A handle has to push a latch pawl through a small connecting piece that turns freely at both ends and carries 17 N in compression. Take as datum the axis of the handle's crank hole, at the face of the handle. The hole is 4.2 mm deep. The pawl's eye is parallel to it, 7.95 mm away, in a plate that lies from 0.35 to 2.35 mm below the datum face; another moving part begins 2.5 mm below. A cover wall lies 2.0 mm above the datum face and keeps the piece from lifting out. Both holes are still to be bored to suit, up to 1.5 mm. The piece is dropped in from the cover side; 3,000,000 are needed a year.

Both holes open toward the cover, so a U of wire does the whole job: two legs as journals and a bridge between them, with no separate pins. A wire former makes it in one pass from spring steel.

The bridge runs beside the pawl's plate, so the load bends the wire: 17 N × 2.55 mm from mid plate to mid bridge is 43 N·mm. In 1.2 mm wire that gives 43/0.17 = about 250 MPa, well within spring steel. The holes become 1.3 mm.

The bridge's middle line lies 1.2 mm above the handle's face, which leaves 0.6 mm under the wire and 0.2 mm to the cover, so the link cannot climb out. Bends of 1.5 mm middle radius end just above the pawl, so its eye runs on straight wire. The legs end 0.1 mm short of the hole's bottom and of the pawl's underside.

The part in OpenSCAD (millimetres):

```openscad
// Link. The z axis is the axis of the handle's crank hole and points to the cover; the handle's face lies at z = 5.

$fn = 96;

function polar(radius, angle) = [radius * cos(angle), radius * sin(angle)];

PLAY = 0.1;
AXLE = [-57, 0];
PIVOT = [-44.5, -9.5];
CRANK = 4.2;
CRANK_ANGLE = -5;
LINK_D = 1.2;
LINK_R = 1.5;
LINK_Z = 6.2;
EYE = polar(8.5, 172);
LINK_SPAN = PIVOT + EYE - AXLE - polar(CRANK, CRANK_ANGLE);
CARRIER_Z = 0.9;
TRIP_Z = 2.65;

eps = 0.005;

// upright leg from z up to the start of its bend
module leg(z) {
    translate([0, 0, z])
        cylinder(d = LINK_D, h = LINK_Z - LINK_R - z + eps);
}

// quarter bend in the XZ plane, centred on the origin, from angle start
module bend(start) {
    rotate([90, 0, 0])
        rotate([0, 0, start])
            rotate_extrude(angle = 90)
                translate([LINK_R, 0])
                    circle(d = LINK_D);
}

module link() {
    span = norm(LINK_SPAN);

    rotate([0, 0, atan2(LINK_SPAN[1], LINK_SPAN[0])])
        union() {
            leg(CARRIER_Z);

            translate([LINK_R, 0, LINK_Z - LINK_R])
                bend(90);

            translate([LINK_R - eps, 0, LINK_Z])
                rotate([0, 90, 0])
                    cylinder(d = LINK_D, h = span - 2 * LINK_R + 2 * eps);

            translate([span - LINK_R, 0, LINK_Z - LINK_R])
                bend(0);

            translate([span, 0, 0])
                leg(TRIP_Z + PLAY);
        }
}

link();
```
